- Terminal clamp for a breaker: a screw that can't move along its axis draws this part up and squeezes the conductor against a fixed copper tongue.
- Datum: underside of the tongue, on the screw's axis. The tongue is 8 wide and 1.5 thick; the screw's tip bears on its top.
- Screw: M6 x 1, tightened to 3.5 N m, about 3 kN. Its head's underside is 17.3 above the datum.
- Conductors: 25 mm2 flexible cable, about 7 mm across, or a flat pin 4 to 5 x 1.5 mm. They must not slip out.
- Plastic pocket: 12.4 across the tongue, 11.0 along it, floor 11.4 below the datum. It guides the part and keeps it from turning.
- Two in each breaker, 600,000 a year; dry indoor air.

A closed steel loop round the tongue keeps the clamping force within itself, so the plastic carries none of it. I fold it from 1.5 mm DC01 strip, 10.6 mm wide, around a mandrel. It measures 12.1 mm across and slides in the pocket; inside it is 9.1 mm wide, enough for the 8 mm tongue.

One thickness is too little for an M6 thread. The strip's two ends therefore overlap as the roof, and the tap runs through both: 3 mm of thread, which also locks the loop shut. At 3 kN the thread's shear is about 3000 / 42 = 71 MPa.

At the bottom of its travel the cage leaves 9.9 mm for the cable. Raised by 8.6 mm it closes to 1.3 mm, so it also grips the 1.5 mm pin, and its roof still stays under the screw's head.

The floor's corners have a 2.8 mm inner radius, which gathers the strands, and five shallow grooves hold them. Carbonitriding and zinc protect thread and surface.

The model, in OpenSCAD:

```openscad
// Cage. x runs across the tongue, y up, z along the tongue. The origin is the underside of the floor, on the screw's axis:
// 11.4 below the brief's datum when the cage is at the bottom of its travel.

$fn = 96;
eps = 0.01;

SCREW_D = 6;
CAGE_T = 1.5;
CAGE_L = 10.6;
CAGE_H = 19.1;
ROOF_T = 2 * CAGE_T + 0.05; // the thread runs through both flaps
FLAPS = [CAGE_H - ROOF_T + CAGE_T / 2, CAGE_H - CAGE_T / 2];
CAGE_PATH = [
    [3.7, FLAPS[0]],
    [-5.3, FLAPS[0], 1.55],
    [-5.3, 0.75, 3.55],
    [5.3, 0.75, 3.55],
    [5.3, FLAPS[1], 1.55],
    [-4.6, FLAPS[1]]
];
SERRATIONS = 5;
SERRATION_PITCH = 1.8;
SERRATION = [3.4, 0.8];

function xy(p) = [p[0], p[1]];
function way(p, q) = (xy(q) - xy(p)) / norm(xy(q) - xy(p));
function left(v) = [-v[1], v[0]];
function reversed(points) = [for (i = [len(points) - 1 : -1 : 0]) points[i]];

// A square bend to the left at p, from direction a to direction b, offset inwards by half.
function bend(p, a, b, half) = [
    for (t = [0 : 360 / $fn : 90])
        xy(p) + p[2] * (b - a) + (p[2] - half) * (a * sin(t) - b * cos(t))
];

// One side of the strip, offset to the left of its middle line by half.
function side(path, half) = let (n = len(path) - 1) concat(
    [xy(path[0]) + half * left(way(path[0], path[1]))],
    [
        for (i = [1 : n - 1])
            each bend(path[i], way(path[i - 1], path[i]), way(path[i], path[i + 1]), half)
    ],
    [xy(path[n]) + half * left(way(path[n - 1], path[n]))]
);

// The edge view of a bent strip, from its middle line (x, y, and the radius of each bend).
module band(path, thickness) {
    polygon(concat(side(path, thickness / 2), reversed(side(path, -thickness / 2))));
}

module strip(path, thickness, width) {
    linear_extrude(height = width, center = true)
        band(path, thickness);
}

difference() {
    strip(CAGE_PATH, CAGE_T, CAGE_L);

    // they end where the bends begin
    for (k = [0 : SERRATIONS - 1])
        translate([0, CAGE_T, (k - floor(SERRATIONS / 2)) * SERRATION_PITCH])
            cube([SERRATION[0], 0.4, SERRATION[1]], center = true);

    // M6 through both flaps
    translate([0, CAGE_H - (2 * CAGE_T + 1), 0])
        rotate([-90, 0, 0])
            cylinder(h = 2 * CAGE_T + 1 + eps, d = SCREW_D);
}
```
